The front wheel of a rubber track turns on a fixed axle between two fork plates. Design that axle; distances are from its middle, the same on both sides.

- Fork plates: inside faces at 40.5 mm. An M10 x 25 bolt comes through each 8 mm plate and a 2 mm washer.
- On each side, from the inside out: a 6204 bearing (20 x 47 x 14) from 8 to 22, a pressed seal sleeve of 19.98 bore to 37, and a pressed shield to 40.
- The bolts must clamp this stack, not the axle's ends.
- Load: 7 kN across the axle, through both bearings, when the track pulls at full torque in reverse.
- The axle stands still, in sandy fresh water.
- Volume: 120 a year.

The stack sets the shape: a 26 mm collar, 16 long, between two 20 mm journals. The journals are 0.012 over size, so that rings and sleeves press on. Each end stops at 39.7, 0.3 short of the shield's back, so the bolt draws the fork plate onto the stack.

Taken as simply held at the plates, 3.5 kN on each side acts 25 mm from the bearing's middle. That is 87,500 N mm on a section modulus of 785 mm³, or 111 MPa. C45 bears this with ample room.

Each end is tapped M10, 20 deep. The bolt enters by nearly 15, and the drillings leave about 30 mm solid in the middle. The piece is turned from bar and zinc-plated against the water, with its journals masked: 8 µm of zinc would put them 0.028 over size instead of 0.012, and take up the bearings' running clearance. The rings, sleeves and shields cover them anyway.

The part in build123d (millimetres):

```python
"""Idler axle."""

from math import acos, radians, sin, tan
from build123d import *

COARSE = {3: 0.5, 4: 0.7, 5: 0.8, 6: 1, 8: 1.25, 10: 1.5, 12: 1.75, 16: 2}
G14, G12, G3 = 13.157, 20.955, 87.884  # ISO 228 pipe threads G1/4, G1/2 and G3
PITCH = {**COARSE, G14: 1.337, G12: 1.814, G3: 2.309}
B6204 = (20, 47, 14)
TIGHT = 0.006
SLEEVE_L = 15
SHIELD_T = 3
BEAM_HALF = 40


def outline(points):
    """A face through corners (x, y) or (x, y, radius)."""
    edges, corners = [], []
    for before, here, after in zip([points[-1], *points], points, [*points[1:], points[0]]):
        p = Vector(*here[:2])
        a, b = ((Vector(*q[:2]) - p).normalized() for q in (before, after))
        r = here[2] if len(here) > 2 else 0
        half = acos(max(-1, min(1, a.dot(b)))) / 2
        corners.append((p + a * (r / tan(half)), p + (a + b).normalized() * (r / sin(half) - r), p + b * (r / tan(half))) if r else (p,))
    for this, following in zip(corners, [*corners[1:], corners[0]]):
        if len(this) == 3:
            edges.append(Edge.make_three_point_arc(*this))
        if (following[0] - this[-1]).length > 1e-6:
            edges.append(Edge.make_line(this[-1], following[0]))
    face = Face(Wire(edges))
    return face if face.normal_at().Z > 0 else -face


def half_section(points):
    """The section of a round piece through (r, z) or (r, z, chamfer), to be revolved about z."""
    out = []
    for before, here, after in zip([points[-1], *points], points, [*points[1:], points[0]]):
        p = Vector(*here[:2])
        out += [tuple(p + (Vector(*q[:2]) - p).normalized() * here[2])[:2] for q in (before, after)] if len(here) > 2 else [here]
    return Plane.XZ * outline(out)


def turned(points):
    with BuildPart() as p:
        revolve(half_section(points), Axis.Z)
    return p.part


def tap_drill(d):
    return round((d - PITCH[d]) * 20) / 20 if d < 14 else round((d - PITCH[d]) * 4) / 4


def tapped(d, depth):
    """A blind tapped hole from z = 0 down, with the drilled end under the thread."""
    core, end = tap_drill(d) / 2, depth + 2 * PITCH[d]
    return turned([(0, 0), (d / 2, 0), (d / 2, -depth), (core, -depth), (core, -end), (0, -end - core / tan(radians(70)))])


def up(z, turn=0):
    return Location((0, 0, z), (0, 0, turn))


FLIP = Rot(180, 0, 0)
WHEEL_STACK = SHIELD_T + SLEEVE_L + B6204[2]  # shield, sleeve and bearing on each end of an axle
AXLE_THREAD = 20
span = BEAM_HALF

end, collar, r = span - 0.3, span - WHEEL_STACK, B6204[0] / 2 + TIGHT
with BuildPart() as p:
    revolve(half_section([(0, -end), (r, -end, 0.5), (r, -collar), (13, -collar), (13, collar), (r, collar), (r, end, 0.5), (0, end)]), Axis.Z)
    with Locations(up(end), FLIP * up(end)):
        add(tapped(10, AXLE_THREAD), mode=Mode.SUBTRACT)

result = p.part
```
